- One pole of a robot's charging port, touched by a sprung contact of the station at each docking.
- The station's contact is 20 mm wide and 8 mm high; the robot may stop 15 mm to either side of it.
- The other pole is 31 mm away, centre to centre, above or below.
- Current: 30 A at 48 V, for long periods.
- It sits in the front of an insulating plastic block 8 mm thick, and should stand slightly proud of it. Room for each pole: 84 x 20 mm.
- A copper post, 10 mm across, takes the current away from the middle of its back.
- Nothing on the face may catch the sliding contact.
- 600 a year.

Copper carries the current and takes solder. A bar of 16 x 4 mm has 64 mm², so 30 A load it with only 0.5 A/mm² and it stays cool.

With 15 mm of parking error the station's contact covers 20 + 2 × 15 = 50 mm. The screws are therefore 60 mm apart, which leaves 51 mm of plain face between their heads, and the bar is 78 mm long. Its height of 16 mm allows the contact 4 mm up or down, and keeps 15 mm of air to the other pole.

Both holes are countersunk for M4, so no head stands up. The corners are rounded to 3.5 mm. A round seat in the back, 10.1 mm wide and 2 mm deep, centres the post for silver soldering and leaves the front unbroken. The outline is laser-cut from 4 mm copper.

The part in build123d (millimetres):

```python
"""Charging contact."""

from build123d import *

CLEAR = {3: 3.4, 4: 4.5, 5: 5.5, 6: 6.6, 8: 9, 10: 11, 12: 13.5}  # ISO 273 clearance holes
SUNK_HEAD = 2.24  # ISO 10642: head over thread diameter
CONTACT_L = 78
CONTACT_H = 16
CONTACT_T = 4
CONTACT_R = 3.5
CONTACT_SCREWS = [(-30, 0), (30, 0)]
POST_SEAT = (10.1, 2)


def round_bar(d, z0, z1, at=((0, 0),), mode=Mode.ADD):
    with Locations(*[(x, y, (z0 + z1) / 2) for x, y in at]):
        Cylinder(d / 2, abs(z1 - z0), mode=mode)


def drill(d, z0, z1, at=((0, 0),)):
    round_bar(d, z0, z1, at, Mode.SUBTRACT)


def countersink(thread, top, at):
    with Locations(*[(x, y, top) for x, y in at]):
        CounterSinkHole(CLEAR[thread] / 2, SUNK_HEAD * thread / 2, counter_sink_angle=90)


def slab(length, width, z0, z1, r=0, at=(0, 0), mode=Mode.ADD):
    with BuildSketch(Plane.XY.offset(z0)) as plan:
        with Locations(at):
            RectangleRounded(length, width, r) if r else Rectangle(length, width)
    extrude(plan.sketch, z1 - z0, mode=mode)


with BuildPart() as contact:
    slab(CONTACT_L, CONTACT_H, 0, CONTACT_T, CONTACT_R)
    countersink(4, CONTACT_T, CONTACT_SCREWS)
    drill(POST_SEAT[0], 0, POST_SEAT[1])

result = contact.part
```
